In a servo motor's holding brake, springs push a steel armature forward to grip a friction disc, and a 24 V coil pulls it back. This part is the coil's magnet body and houses the springs. Datum: the face toward the armature; angles run from where the coil's leads leave, clockwise as seen from the armature.

- Armature: 50 mm across with a 15.5 mm hole, 0.12 mm away when the brake is closed.
- Six springs, 4 mm across, give 19 N each at a length of 11.1 mm.
- The coil on its bobbin is 14.4 mm long, 24.3 mm inside and 35.7 outside. Its two leads leave forward past the armature's rim.
- Three spacers are held by M3 screws, 21.2 mm from the axis at 60°, 180° and 300°.
- Behind, the body centres in a housing seat 50.04 mm across and 1.5 deep. Three M3 screws enter from there, 20.4 mm from the axis at 105°, 225° and 345°.
- A 14.4 mm shaft turns through it.

Make 10,000 a year.

The body must carry flux and pull more than the springs' 114 N. Mild steel S235 does both. It is turned to 50 mm across and 18.8 mm long, milled and drilled, then zinc plated.

The coil groove runs from 12 to 18 mm radius and is 15 mm deep. Inside it remains a pole of 264 mm². Even if that pole gave all the pull, it would need only about 1.0 T. The 3.8 mm back offers 2π x 12 x 3.8 = 287 mm² at the groove's inner wall, so it doesn't choke the flux.

Six spring pockets, 4.3 mm wide and 11 deep, lie 30° to either side of each spacer. With the 0.12 mm gap they give the springs their length. The rear screw holes overlap the pockets in depth; at 15° from the nearest one they leave 2 mm of steel. A slot 5 mm wide and 9 deep leads the wires out. The 15.5 mm bore clears the shaft by 0.55 mm a side.

The model, in FreeCAD:

```python
"""Brake body."""

import math
import FreeCAD as App
import Part
from FreeCAD import Vector

LEAD_IN = 0.4  # chamfer of the two outer edges
TAP_DRILL = {2.5: 2.05, 3: 2.5, 5: 4.2}
RUN_OUT = 1.5  # drilled hole beyond a thread
BRAKE_D = 50
BRAKE_BORE = 15.5
BRAKE_L = 18.8
GROOVE_IN, GROOVE_OUT, GROOVE_DEEP = 12, 18, 15
WIRE_SLOT_W = 5
WIRE_SLOT_DEEP = 9
BRAKE_R, SPACER_ANGLE, SPRING_ANGLE = 21.2, 60, 30  # circle of spacers and springs
FIXING_R, FIXING_ANGLE, BRAKE_THREAD = 20.4, 105, 7
SPRINGS = 6
SPRING_HOLE, SPRING_DEEP = 4.3, 11


def lean(height, angle):
    return height * math.tan(math.radians(angle))


def tapped_hole(d, depth):
    """A blind thread from z = 0 downward, with its tap drill's run-out and point."""
    drill, end = TAP_DRILL[d] / 2, depth + RUN_OUT
    down = Vector(0, 0, -1)
    thread = Part.makeCylinder(d / 2, depth, Vector(0, 0, 0), down)
    run_out = Part.makeCylinder(drill, end, Vector(0, 0, 0), down)
    point = Part.makeCone(drill, 0, lean(drill, 20), Vector(0, 0, -end), down)
    return thread.fuse(run_out).fuse(point).removeSplitter()


def polar_points(radius, count, start_angle, z=0):
    """Points evenly spaced on a circle about Z."""
    angles = [math.radians(start_angle + i * 360 / count) for i in range(count)]
    return [Vector(radius * math.cos(a), radius * math.sin(a), z) for a in angles]


body = Part.makeCylinder(BRAKE_D / 2, BRAKE_L)
body = body.makeChamfer(LEAD_IN, [e for e in body.Edges if isinstance(e.Curve, Part.Circle)])
body = body.cut(Part.makeCylinder(BRAKE_BORE / 2, BRAKE_L + 2, Vector(0, 0, -1)))

# coil groove
groove = Part.makeCylinder(GROOVE_OUT, GROOVE_DEEP).cut(Part.makeCylinder(GROOVE_IN, GROOVE_DEEP))
body = body.cut(groove)

# way out for the coil's leads
slot_l = 2 * (BRAKE_R - GROOVE_IN) - 2
body = body.cut(Part.makeBox(slot_l, WIRE_SLOT_W, WIRE_SLOT_DEEP, Vector(BRAKE_R - slot_l / 2, -WIRE_SLOT_W / 2, 0)))

for p in polar_points(BRAKE_R, SPRINGS, SPRING_ANGLE):
    body = body.cut(Part.makeCylinder(SPRING_HOLE / 2, SPRING_DEEP, p))

back_hole = tapped_hole(3, BRAKE_THREAD)
front_hole = back_hole.rotated(Vector(0, 0, 0), Vector(1, 0, 0), 180)
for p in polar_points(BRAKE_R, 3, SPACER_ANGLE):
    body = body.cut(front_hole.translated(p))
for p in polar_points(FIXING_R, 3, FIXING_ANGLE, BRAKE_L):
    body = body.cut(back_hole.translated(p))

result = body.removeSplitter()
Part.show(result)
```
